Our small quadcopter's camera has no fixing holes, and its supplier may change each year, so we need a bracket that can change with it without new tooling. 12,000 a year.

Measure from the tilt axis, looking forward along the lens. The camera's board is 11.4 wide, 12.8 tall and 0.8 thick, centred on the axis, with its front face 3.3 mm ahead. Along its top and bottom edges, parts up to 0.35 mm tall sit on that face, all within 3.5 mm of the middle. On its back sits a chip 5 mm square and 0.8 mm tall, centred 1.5 mm above the axis, with three leads soldered on below it. A round lens holder, 8.0 mm in diameter, runs from the board to 7.5 mm ahead; in front of it the lens widens to 10 mm.

The bracket sits between two flat cheeks 15.6 mm apart. An M2 x 5 screw comes through each cheek, 1.1 mm thick there, on the tilt axis. Tightening the screws must hold the angle by friction, against about 1 N mm. The camera weighs 1.6 g and has to stay in and level through hard falls.

With a camera that may change yearly, a mould is a poor bet. The bracket is printed solid in PETG, lying on its collar.

The collar is 3 mm long with a 7.75 mm bore, 0.25 mm under the lens holder. It is open at the top by 7 mm, so the holder snaps in from above; a closed ring couldn't stretch over the 10 mm lens.

Behind it, the board's edges slide into two grooves 6 mm tall. Four crush ribs, 0.25 mm tight across the board, keep it level, and the grooves' sloping backs wedge it forward against the collar. A 0.45 mm deep relief in the collar clears the parts on its face.

Two ears end in flat faces 15.6 mm apart, which bear on the cheeks. Their 1.7 mm holes let the M2 screws cut their own thread, 3.9 mm deep, enough to draw the cheeks tight.

The model, in FreeCAD:

```python
"""Camera adapter. A collar into which the lens holder snaps from above, and two arms with the ears for the pivot screws.

Four crush ribs grip the edges of the camera's board and keep it level; the grooves' sloping backs wedge it forward against the collar."""

import math
import FreeCAD as App
import Part
from FreeCAD import Vector

CHEEK_PAD_X = 7.8
CAM_W = 11.4
CAM_T = 0.8
CAM_AHEAD = 3.3
HOLDER_D = 8
COLLAR_D, COLLAR_T, COLLAR_MOUTH = 10.4, 3, 7  # open at the top, since a closed ring of this filament won't stretch over the lens
CAMERA_GRIP, GROOVE_PLAY, CRUSH_D = 0.25, 0.1, 0.9  # the collar's bore and the crush ribs in the board's grooves are 0.25 under size
ARM_Z, ARM_T, EAR_D, EAR_IN, EAR_PILOT = (-2.5, 3.5), 0.9, 4, 3.6, 1.7

inside, front, (low, high) = (CAM_W + GROOVE_PLAY) / 2, -CAM_AHEAD - COLLAR_T, ARM_Z
back, outside, mouth = CAM_T - CAM_AHEAD - 0.2, inside + ARM_T + 0.2, COLLAR_MOUTH / 2

# the ear runs on to EAR_D here, and the nose below rounds it off
points = [(0, front), (COLLAR_D / 2, front), (inside + ARM_T, -CAM_AHEAD), (outside, 0.5 - CAM_AHEAD), (outside, EAR_D), (EAR_IN, EAR_D),
          (EAR_IN, back + inside - EAR_IN), (inside, back), (inside, -CAM_AHEAD), (0, -CAM_AHEAD), (0, front)]
outline = Part.makePolygon([Vector(x, y, -high) for x, y in points])
arm = Part.Face(outline).extrude(Vector(0, 0, 2 * high))
pad = Part.makeCone(EAR_D / 2 - 0.2 + CHEEK_PAD_X - outside, EAR_D / 2 - 0.2, CHEEK_PAD_X - outside,
                    Vector(outside, 0, 0), Vector(1, 0, 0))
ribs = [Part.makeCylinder(CRUSH_D / 2, CAM_T, Vector((CAM_W - CAMERA_GRIP + CRUSH_D) / 2, -CAM_AHEAD, z), Vector(0, 1, 0))
        for z in (low + 0.6, high - 0.8)]
arm = arm.multiFuse([pad] + ribs).removeSplitter()

start, middle, end = [Vector(0, EAR_D / 2 * math.cos(math.radians(a)), EAR_D / 2 * math.sin(math.radians(a))) for a in (-80, -10, 60)]
nose = Part.Arc(start, middle, end).toShape()
sides = Part.makePolygon([end, Vector(0, back, high), Vector(0, front, high), Vector(0, front, low), Vector(0, back, low), start])
profile = Part.Face(Part.Wire([nose] + sides.Edges))
arm = arm.common(profile.extrude(Vector(CHEEK_PAD_X, 0, 0)))
adapter = arm.fuse(arm.mirror(Vector(0, 0, 0), Vector(1, 0, 0))).removeSplitter()

collar = Part.makeCylinder(COLLAR_D / 2, COLLAR_T, Vector(0, -CAM_AHEAD, 0), Vector(0, -1, 0))
adapter = adapter.fuse(collar).removeSplitter()
bore = Part.makeCylinder((HOLDER_D - CAMERA_GRIP) / 2, COLLAR_T, Vector(0, -CAM_AHEAD, 0), Vector(0, -1, 0))
points = [(-mouth, 0), (mouth, 0), (mouth, 2.5), (mouth + 1.6, COLLAR_D / 2), (-mouth - 1.6, COLLAR_D / 2), (-mouth, 2.5), (-mouth, 0)]
opening = Part.Face(Part.makePolygon([Vector(x, -CAM_AHEAD, z) for x, z in points])).extrude(Vector(0, -COLLAR_T, 0))
adapter = adapter.cut(bore).cut(opening)

# passes over the parts on the camera's board
adapter = adapter.cut(Part.makeBox(HOLDER_D + 0.4, 0.9, COLLAR_D + 1,
                                   Vector(-(HOLDER_D + 0.4) / 2, -CAM_AHEAD - 0.9 / 2, -(COLLAR_D + 1) / 2)))
adapter = adapter.cut(Part.makeCylinder(EAR_PILOT / 2, 2 * CHEEK_PAD_X, Vector(-CHEEK_PAD_X, 0, 0), Vector(1, 0, 0)))
adapter = adapter.removeSplitter()

rims = [e for e in adapter.Edges
        if isinstance(e.Curve, Part.Circle) and abs(e.Curve.Radius - EAR_PILOT / 2) < 0.01
        and abs(abs(e.CenterOfMass.x) - CHEEK_PAD_X) < 0.01]
result = adapter.makeChamfer(0.2, rims)
Part.show(result)
```
